A work table for foam blocks needs a base that spreads its weight, levels it and holds it to a concrete floor.

- Datum: the table's centre.
- Four square posts, 120 mm wide, are welded on at x and y = ±223 mm.
- Four upright panels, 6 mm thick, stand between the posts and are welded on too. Their outer faces are 259 mm from the centre.
- M20 floor anchors, and M16 jack screws with lock nuts, must be reachable from above with a spanner, outside posts and panels.
- The table weighs 370 kg, and a block up to 30 kg.
- The table top above is 1,000 mm square; feet must not trip over a base wider than 800 mm.
- Indoors, foam dust. 100 a year.

Weight and welding both suit a plain plate: 20 mm S235, laser-cut with its anchor holes, then tapped for the jacks and painted with the welded pedestal.

It is 720 mm square. That puts a border of 77 mm outside the posts, wide enough for anchors and jacks and still well under the table's edge. The four 22 mm anchor holes lie in the corners, at ±327 mm, with 33 mm from their edges to the lines of the posts' faces. The jacks are at the middles of the sides, also 327 mm out, so a spanner can turn each without meeting an anchor. Four more 22 mm holes lie under the posts.

The thickness gives the M16 threads 20 mm of length. It also carries the table while it stands on its jacks: about 1 kN each, 68 mm from the panel, bends a 100 mm wide strip with 10 MPa. Once it is level, steel shims are packed under the plate on both sides of each anchor, and the jacks are backed off; only then are the anchors tightened. At full torque an M20 anchor pulls with some 40 kN. Against the jacks, that would bend the same strip with about 400 MPa, and S235 yields at 235.

The part in CadQuery (millimetres):

```python
"""Table foot."""

import cadquery as cq

CLEARANCE = {3: 3.4, 4: 4.5, 5: 5.5, 6: 6.6, 8: 9, 10: 11, 12: 13.5, 16: 17.5, 20: 22}

PLATE_T = 20
TABLE_FOOT = 720
TABLE_POST = 120
PEDESTAL = 566
JACK_IN = 33

POST_PITCH = PEDESTAL - TABLE_POST
JACK_PITCH = TABLE_FOOT - 2 * JACK_IN

result = (
    cq.Workplane("XY")
    .box(TABLE_FOOT, TABLE_FOOT, PLATE_T, centered=(True, True, False))
    .edges("|Z")
    .fillet(6)
    .faces(">Z")
    .workplane(origin=(0, 0, PLATE_T))
    .rarray(JACK_PITCH, JACK_PITCH, 2, 2)
    .hole(CLEARANCE[20])
    .rarray(POST_PITCH, POST_PITCH, 2, 2)
    .hole(CLEARANCE[20])
    .polarArray(JACK_PITCH / 2, 0, 360, 4)
    .hole(16)
)
```
